- Closes the open end of a tray while hot agarose, about 60 °C, is poured 5 mm deep and sets; then it is pulled off by hand.
- Datum: underside of the tray's floor, at mid-width.
- Tray end: a U, 155.4 mm wide outside and 150 inside at the foot. Floor 3 thick, walls 2.7 at the foot and 38 high. Each wall face leans 0.5°, so that the walls thin upwards.
- The tray is 10 mm longer than the gel; the dams at its two ends take up the difference equally.
- The tray must stand level on the bench with both fitted.
- No more than 30 N to push on, without tools or clamps.
- Rinsed with detergent and dilute bleach.
- 3,000 a year.

A seal without clamps has to grip the tray by its own squeeze, so the dam is moulded EPDM, which stands hot gel and bleach. A U-shaped groove, 5 mm deep, takes the tray's end, and the dam's inner face then lies 5 mm inside the tray, as the gel's length demands.

Squeezing the full depth would make it hard to push on. Only a narrow bead, 0.8 to 1.1 mm from the groove's mouth, is tight, by 0.25 mm on each face. The mouth is 0.5 mm wide of the tray to lead it in, and deeper down there is 0.2 mm of slack. The push, estimated at 10 to 30 N, is to be tested.

The lip under the floor is 2.5 mm thick at both ends, so the tray stands level. The top edge is 28 mm up, 20 above the gel, where fingers can pull. A pocket in the back leaves a 2.5 mm web towards the gel and saves rubber.

The part in CadQuery (millimetres):

```python
"""Dam. Lies on its back; the groove takes the end of a tray."""

from math import radians, tan
import cadquery as cq

RIB_DRAFT = 0.5


def lean(height, angle):
    return height * tan(radians(angle))


GEL_W = 150
TRAY_WALL = 2.7
TRAY_FLOOR = 3
DAM_H, DAM_DEPTH, DAM_LIP, DAM_SQUEEZE = 28, 5, 2.5, 0.25


def plate(length, width, thickness, radius):
    return (
        cq.Workplane("XY")
        .box(length, width, thickness, centered=(True, True, False))
        .edges("|Z")
        .fillet(radius)
    )


def tray_end(squeeze, level):
    """The U of a tray's floor and walls, each face set in by squeeze."""
    top = DAM_H + 2
    outer = GEL_W / 2 + TRAY_WALL - squeeze
    inner = GEL_W / 2 + squeeze
    outer_top = outer - lean(top, RIB_DRAFT)
    inner_top = inner + lean(top, RIB_DRAFT)
    points = [
        (-outer, squeeze),
        (outer, squeeze),
        (outer_top, top),
        (inner_top, top),
        (inner, TRAY_FLOOR - squeeze),
        (-inner, TRAY_FLOOR - squeeze),
        (-inner_top, top),
        (-outer_top, top),
    ]
    return cq.Wire.makePolygon([cq.Vector(x, y, level) for x, y in points], close=True)


body = plate(GEL_W + 2 * (TRAY_WALL + DAM_LIP), DAM_H + DAM_LIP, 2 * DAM_DEPTH, 2).translate(
    (0, (DAM_H - DAM_LIP) / 2, 0)
)
pocket = plate(
    GEL_W - 2 * DAM_LIP, DAM_H - TRAY_FLOOR - 2 * DAM_LIP, 2 * DAM_DEPTH - DAM_LIP, 2
).translate((0, (DAM_H + TRAY_FLOOR) / 2, 0))

sections = [
    tray_end(squeeze, 2 * DAM_DEPTH - depth)
    for depth, squeeze in ((0, -0.5), (0.8, DAM_SQUEEZE), (1.1, DAM_SQUEEZE), (1.6, -0.2), (DAM_DEPTH, -0.2))  # lead-in, sealing bead, relief
]
groove = cq.Workplane(obj=cq.Solid.makeLoft(sections, True))

result = body.cut(pocket).cut(groove)
```
